Red armour is wanted for the outer side of a toy robot's white left shin, with white left showing at the front; 100,000 a year. Heights are from the floor. The shin's skin wraps round from the leg's mid-plane and is about 38, 36, 34, 36 and 36 mm from front to back at heights of 48, 80, 98, 116 and 143 mm, where it stands 21, 20, 18, 19 and 21 mm out from that plane. The shell ends in curved rims, on its outer side at about 50 mm below and 140 mm above; at the back the upper one drops to about 115 mm, and at front and back the lower one rises to about 68 mm. Two 4 mm holes, 2.9 mm deep, open in the skin: one at 130 mm, 2 mm behind the leg's middle, and one at 64 mm, 8.5 mm ahead of it. It will be kicked against furniture.

The colour break runs over a strongly curved skin, where masked paint would be slow and would chip at the first kick. A separate red ABS moulding, 1.2 mm thick, is coloured right through. It lies 0.1 mm off the shin all round, so a knock is passed to the shell behind it.

Two pegs, 3.9 mm across and 2.8 mm long, are cemented in the skin's holes. They stand near the top and bottom, which keeps both ends from lifting.

The rim stays 0.4 mm inside the shell's own, so that no red edge overhangs and catches. At the front I cut away a V that starts at 86.6 mm height and widens to 18 mm from the mid-plane near the top; this is the white that was asked for. Arches at the lower front and back leave white above the foot. It is meant for a two-plate mould, so these edges must never turn back across the pull: from the mid-plane outward the rear arch's falls all the way from 88.7 mm, and the V's rises all the way from 86.6 mm. Each has a point 3 mm out that holds it to this. Smooth curves without those points, from 88 and 87 mm, would first climb to about 88.6 mm and dip to about 86.7 mm, and the lips of 0.6 and 0.3 mm that this leaves would lock the panel in the mould.

The part in FreeCAD (millimetres):

```python
"""Left shin panel."""

import math
import FreeCAD as App
import Part
from FreeCAD import Vector

PANEL = 1.2  # red armour panels
GAP = 0.1  # a side, between pieces that sit still
KNEE_Y, KNEE_Z = 2, 130  # behind the line from hip to ankle: the weight holds the knee on its stop
ANKLE_Z = 64
PIVOT_Y = -8.5
SHIN = [(48, -19, 19, 21.2, 0.95, 0), (64, -19.5, 19.5, 21.2, 0.95, 0), (80, -18.3, 17.8, 19.6, 0.92, 0), (98, -17.5, 16.3, 18.3, 0.9, 0), (116, -18, 17.6, 19.4, 0.92, 0), (130, -18.5, 18.3, 20.6, 0.95, 0), (143, -18, 18, 20.8, 0.95, 0)]
SHIN_SIDE = [(-28, 137), (-21, 138), (-15, 138), (-11, 136), (-6, 138.8), (2, 140.5), (10, 138), (14.2, 130), (14.4, 122), (16.5, 116), (21, 114.5), (28, 113), (32, 92), (28, 70), (21, 68.5), (16.5, 67), (13.8, 60), (8, 52.4), (0, 50), (-8, 52.4), (-13.8, 60), (-16.5, 67.4), (-21, 69), (-28, 70), (-34, 100)]
SHIN_FRONT = [(0, 86.6), (3, 87), (5.5, 87.7), (9, 92), (12.5, 110), (15.5, 127), (18, 137), (19, 145)]  # what the red panel leaves bare: half width, height
SHIN_ARCH = [(0, 82), (7, 80.5), (13, 76), (17, 69), (18.5, 60)]
CALF_ARCH = [(0, 88.7), (3, 88.4), (6, 87.6), (9, 84), (14, 73), (17.5, 62)]  # the points at 3, here and in SHIN_FRONT, keep the edge from turning back across the mould's pull


def tan(degrees):
    return math.tan(math.radians(degrees))


def post(x, y, z0, z1, d):
    """A round boss or hole, d across."""
    return Part.makeCylinder(d / 2, z1 - z0, Vector(x, y, z0))


def widened(points, by):
    """A closed outline moved outward."""
    turn = math.copysign(1, sum(a[0] * b[1] - a[1] * b[0] for a, b in zip(points, points[1:] + points[:1])))
    ways = [(Vector(*c) - Vector(*b)).normalize() + (Vector(*b) - Vector(*a)).normalize() for a, b, c in zip(points[-1:] + points, points, points[1:] + points[:1])]
    return [(x + turn * by * w.y / w.Length, y - turn * by * w.x / w.Length) for (x, y), w in zip(points, ways)]


def contour(points, z, like):
    """A smooth closed curve at height z, paced like the outline that it comes from."""
    run = [0.0]
    for a, b in zip(like, like[1:] + like[:1]):
        run.append(run[-1] + math.dist(a, b))
    curve = Part.BSplineCurve()
    curve.interpolate(Points=[Vector(x, y, z) for x, y in points], PeriodicFlag=True, Parameters=run)
    return Part.Wire([curve.toShape()])


def prism(points, z0, z1, grow=0.0, draft=-1.0):
    """A smooth outline drawn from z0 to z1, that widens by draft on the way."""
    return Part.makeLoft([contour(widened(points, by), z, points) for z, by in ((z0, grow), (z1, grow + abs(z1 - z0) * tan(draft)))], True, True)


def eased(rows, count=14):
    """Rows at even steps, on curves that pass through the given ones and never overshoot them."""
    steps = [math.hypot(b[0] - a[0], max(abs(v - u) for u, v in zip(a[1:], b[1:]))) for a, b in zip(rows, rows[1:])]
    rates = [[(v - u) / h for u, v in zip(a, b)] for a, b, h in zip(rows, rows[1:], steps)]
    slopes = [rates[0], *([2 * p * q / (p + q) if p * q > 0 else 0 for p, q in zip(a, b)] for a, b in zip(rates, rates[1:])), rates[-1]]
    out = []
    for i in range(count):
        s, k = i * sum(steps) / (count - 1), 0
        while k < len(steps) - 1 and s > steps[k]:
            s, k = s - steps[k], k + 1
        t, h = s / steps[k], steps[k]
        out.append([(1 + 2 * t) * (1 - t) ** 2 * a + t * (1 - t) ** 2 * h * p + t * t * (3 - 2 * t) * b + t * t * (t - 1) * h * q for a, b, p, q in zip(rows[k], rows[k + 1], slopes[k], slopes[k + 1])])
    return out


def limb(rows, grow=0.0, ends=(0, 0), base=0.0):
    """Half a limb, lofted along Y through arches that stand on Z = base. grow moves its skin out, ends lengthen it."""
    rows, arches = eased(rows, 10), []
    first, last = rows[0][0], rows[-1][0]
    for k, (y, x0, x1, high, full, slant) in enumerate(rows):
        before, after = rows[max(k - 1, 0)], rows[min(k + 1, len(rows) - 1)]
        x0, x1, high = (v + way * grow * min(math.hypot(1, (after[i] - before[i]) / (after[0] - before[0])), 1.5) for i, v, way in ((1, x0, -1), (2, x1, 1), (3, high, 1)))
        share = (y - first) / (last - first)
        y += ends[1] * share - ends[0] * (1 - share)
        mid, half, lean = (x0 + x1) / 2, (x1 - x0) / 2, full * high * tan(1.5)
        poles = [(x0 + base * tan(1.5), base), (x0 + lean, full * high), (mid - full * (half - lean), high), (mid + full * (half - lean), high), (x1 - lean, full * high), (x1 - base * tan(1.5), base)]
        poles = [Vector(x, y + slant * x + (1 - 2 * share) * z * tan(1.5), z) for x, z in poles]
        arch = Part.BSplineCurve()
        arch.buildFromPolesMultsKnots(poles, [4, 2, 4], [0.0, 0.5, 1.0], False, 3)
        arches.append(Part.Wire([arch.toShape(), Part.makeLine(poles[-1], poles[0])]))
    return Part.makeLoft(arches, True, False, False, 8)


def roof(solid, x, y):
    """The height of a solid's top over a point."""
    line = Part.makeLine(Vector(x, y, -60), Vector(x, y, 60))
    return max((v.Z for v in line.common(solid).Vertexes), default=0)


SHIN_STUDS = [(KNEE_Y, KNEE_Z), (PIVOT_Y, ANKLE_Z)]  # the places of the holes in the shin's skin
STUD_CORE = 4  # width of the holes in the shin's skin, where the pegs are cemented


def window(edge, way):
    """What a shin panel leaves bare on its front (way -1) or back (way 1), below or above a line of (half width, height)."""
    points = [Vector(0, y, half) for half, y in edge]
    curve = Part.BSplineCurve()
    curve.interpolate(points)
    sides = Part.makePolygon([points[-1], Vector(0, edge[-1][1], -1), Vector(0, edge[0][1], -1), points[0]])
    return Part.Face(Part.Wire([curve.toShape(), *sides.Edges])).extrude(Vector(30 * way, 0, 0))


def make_left_shin_panel():
    """The red armour on the outer side of the shin, drawn lying on the leg's mid-plane.

    X runs from front to back, with 0 at the leg's middle, Y up from the floor, and Z out from the mid-plane.
    """
    under = limb(SHIN, GAP, (1, 1), -1)
    pegs = [post(x, y, roof(under, x, y) - 2.8, 30, STUD_CORE - GAP) for x, y in SHIN_STUDS]
    panel = limb(SHIN, GAP + PANEL)
    panel = panel.cut(under.cut(pegs))
    panel = panel.common(prism(SHIN_SIDE, -1, 25, -0.4))
    return panel.cut([window(SHIN_FRONT, -1), window(SHIN_ARCH, -1), window(CALF_ARCH, 1)])


result = make_left_shin_panel()
Part.show(result)
```
